Each of the robot's two lift belts ends on two spools. A student winds them taut with a spanner, and something must then stop both from turning back. That something is your part; two a year.

The two spools of a belt stand 32.5 mm apart on parallel axes. Each shows a hexagon tail, 12 mm across flats, standing 5.5 mm out of a flat plate. An M6 screw with a 17 mm flat head goes into the end of each tail afterwards. The belt lies at a radius of 13.7 mm on the spool and pulls with up to 325 N. It must be possible to lock it in steps of 8 mm of belt or less. The other belt's nearest spool is 35 mm from the inner one of this pair and gets the same part.

A bar with a hole over each tail can't turn, because the spools' axes are fixed. So one loose piece locks both spools, with no ratchet.

A plain hexagon hole fits every 60°, which is 14 mm of belt at 13.7 mm radius. That is too coarse. Two hexagons cut 30° apart make a twelve-pointed hole, and the step becomes 7.2 mm.

The belt's torque is 325 N x 13.7 mm = 4.5 N m on small corner faces, so I use 7075. The bar is 6 mm thick, half a millimetre more than the tail, so the screw heads clamp the bar and not the tail. The holes are 12.2 mm across flats, to slip on by hand.

The ends are rounded at 12 mm radius. That leaves 5 mm of metal outside the hole's points, and 11 mm between the two bars. Laser cutting makes the whole part in one pass.

CAD program (build123d, mm):

```python
"""Lock bar."""

from functools import cache
from math import acos, atan2, cos, degrees, dist, radians, sin
from build123d import *

PLATE = 6
HEX = 12


def polar(radius, angle, centre=(0, 0)):
    return centre[0] + radius * cos(radians(angle)), centre[1] + radius * sin(radians(angle))


def heading(a, b):
    return degrees(atan2(b[1] - a[1], b[0] - a[0]))


def both(points):
    """The points and their mirror images in x."""
    return [(side * x, y) for x, y in points for side in (-1, 1)]


SPOOL_Z = 632
SPOOLS = both([(17.5, SPOOL_Z), (50, SPOOL_Z)])


def upward(face):
    return face if face.normal_at().Z > 0 else -face


def laced(discs):
    """The face inside a band drawn anticlockwise round discs (x, y, radius); it bends the other way at a negative radius."""
    pairs = list(zip(discs, discs[1:] + discs[:1]))
    normals = [heading(a[:2], b[:2]) - degrees(acos((a[2] - b[2]) / dist(a[:2], b[:2]))) for a, b in pairs]
    edges = []
    for (a, b), start, end in zip(pairs, normals[-1:] + normals, normals):
        sweep = (end - start) % 360 - (360 if a[2] < 0 else 0)
        edges.append(Edge.make_three_point_arc(*(polar(a[2], start + sweep * k, a[:2]) for k in (0, 0.5, 1))))
        edges.append(Edge.make_line(polar(a[2], end, a[:2]), polar(b[2], end, b[:2])))
    return upward(Face(Wire(edges)))


@cache
def make_lock_bar():
    """It keys two spools to each other; its twelve-pointed holes take them at every 30 degrees."""
    ends = [(x, 0) for x, _ in SPOOLS[1::2]]
    with BuildPart() as bar:
        with BuildSketch():
            add(laced([(*end, 12) for end in ends]))
            with Locations(*ends):
                for angle in (0, 30):
                    RegularPolygon(HEX / 2 + 0.1, 6, major_radius=False, rotation=angle, mode=Mode.SUBTRACT)
        extrude(amount=PLATE)
    return bar.part


result = make_lock_bar()
```
